- Last gear of a small gearbox: takes the drive from a pinion and turns a push-on wheel. Datum: the gearbox's joint face; z toward the wheel.
- Driving pinion: 12 teeth, module 0.5, 20°, shift +0.3, axis 11.9 mm away, face from z = 5.0 to 8.1. Ratio wanted: 3 to 1.
- Bores: 5.65 mm, in plastic, greased; the outermost ends at z = 10, the inner one at −9.4. Thrust wall at z = 8.2.
- Another gear with a 5.65 mm bore turns loose on this shaft from z = −3.4 to 5.2.
- Wheel socket: 5.43 across, 3.38 over its crush ribs, from z = 10.6 to 18.4.
- Gear room: 9.58 mm radius.
- Load: 0.027 N m, and 1.2 N from the wheel at z = 26.
- Yearly need: 10,000.

Gear and shaft in one piece save a joint that would have to carry the full torque. Acetal suits both jobs: it slides well in greased plastic bores and has strong teeth. Three to one from 12 teeth means 36. Their tips stand at 9.35 mm, inside the room. The 2.3 mm face carries 0.027 / 0.009 = 3 N.

The shaft is 5.45 mm, round to z = 10.2 so that it fills the bores, then flatted to 3.58 mm for the wheel. The flats press 0.1 mm into the ribs on each side. Wheel load on the flatted part gives 1.2 × 16 = 19 N mm, about 2 MPa.

The shaft runs the same length both ways. Two slides form it, so it needs no draft and stays parallel in its bores. Two core pins meet in the middle and leave a hole of 1.6 to 2 mm, which keeps the thick section from sinking.

CAD program (build123d, mm):

```python
"""Output gear."""

from math import acos, cos, pi, radians, sin, tan
from build123d import *

UP = (Align.CENTER, Align.CENTER, Align.MIN)
SIDES = (-1, 1)  # left, right
CASE_T = 18.8
CASE_WALL = 1.2
CASE_FLOOR = CASE_T / 2 - CASE_WALL
SHAFT_D, SHAFT_FLATS, SHAFT_OUT, SHAFT_CORE = 5.45, 3.58, 9, 1.8
MODULE, PRESSURE_ANGLE, BACKLASH = 0.5, 20, 0.1
LARGE_TEETH = 36
SHIFT = 0.3
END_FLOAT = 0.1
SECOND_Z = (-3.4, -1.2, 1.4, 5.2)  # hub, wheel, pinion, top
OUTPUT_Z = (SECOND_Z[3] + END_FLOAT, 5.5, 7.8, CASE_FLOOR - END_FLOAT)  # hub, wheel, hub, top
SHAFT_HUB_D = 8.2


def polar(r, angle):
    return r * cos(angle), r * sin(angle)


def flatted(d, flats):
    """A circle with two flats, which face +y and -y."""
    with BuildSketch(mode=Mode.PRIVATE) as section:
        Circle(d / 2)
        Rectangle(d + 1, flats, mode=Mode.INTERSECT)
    return section.sketch


def involute(angle):
    return tan(angle) - angle


def half_tooth(teeth, shift, r):
    """Half the angle that an involute tooth takes at radius r."""
    alpha, pitch_r = radians(PRESSURE_ANGLE), MODULE * teeth / 2
    thickness = MODULE * (pi / 2 + 2 * shift * tan(alpha)) - BACKLASH / 2
    return thickness / (2 * pitch_r) + involute(alpha) - involute(acos(min(pitch_r * cos(alpha) / r, 1)))


def spur(teeth, shift, z, relief=0):
    """A spur gear's outline at height z, with a tooth on +x."""
    pitch_r = MODULE * teeth / 2
    tip, root = pitch_r + MODULE * (1 + shift) - relief, pitch_r - MODULE * (1.25 - shift)
    start = max(pitch_r * cos(radians(PRESSURE_ANGLE)), root)
    radii = (start, (start + tip) / 2, tip)
    foot = half_tooth(teeth, shift, root)
    flanks = [[polar(r, s * half_tooth(teeth, shift, r)) for r in radii] for s in SIDES]
    with BuildLine(mode=Mode.PRIVATE) as tooth:
        for s, flank in zip(SIDES, flanks):
            ThreePointArc(*flank)
            if start > root:
                Line(polar(root, s * foot), flank[0])
        ThreePointArc(flanks[0][2], (tip, 0), flanks[1][2])
        ThreePointArc(polar(root, foot), polar(root, pi / teeth), polar(root, 2 * pi / teeth - foot))
    with BuildSketch(Plane.XY.offset(z), mode=Mode.PRIVATE) as outline:
        make_face([edge.rotate(Axis.Z, 360 * k / teeth) for k in range(teeth) for edge in tooth.edges()])
    return outline.sketch


hub, wheel, wheel_top, top = OUTPUT_Z
end, journal = CASE_T / 2 + SHAFT_OUT, CASE_T / 2 + 0.8
with BuildPart() as gear:
    Cylinder(SHAFT_D / 2, 2 * journal)
    extrude(flatted(SHAFT_D, SHAFT_FLATS), amount=end, both=True)  # a TT gear motor's shaft
    chamfer(gear.edges().group_by(Axis.Z)[0] + gear.edges().group_by(Axis.Z)[-1], 0.3)
    with Locations((0, 0, hub)):
        Cylinder(SHAFT_HUB_D / 2, top - hub, align=UP)
    extrude(spur(LARGE_TEETH, -SHIFT, wheel), amount=wheel_top - wheel, dir=(0, 0, 1))
    with BuildSketch(Plane.XZ):
        Polygon((0, -end), (SHAFT_CORE / 2 + 0.1, -end), (SHAFT_CORE / 2 - 0.1, 0), (SHAFT_CORE / 2 + 0.1, end), (0, end), align=None)
    revolve(axis=Axis.Z, mode=Mode.SUBTRACT)

result = gear.part
```
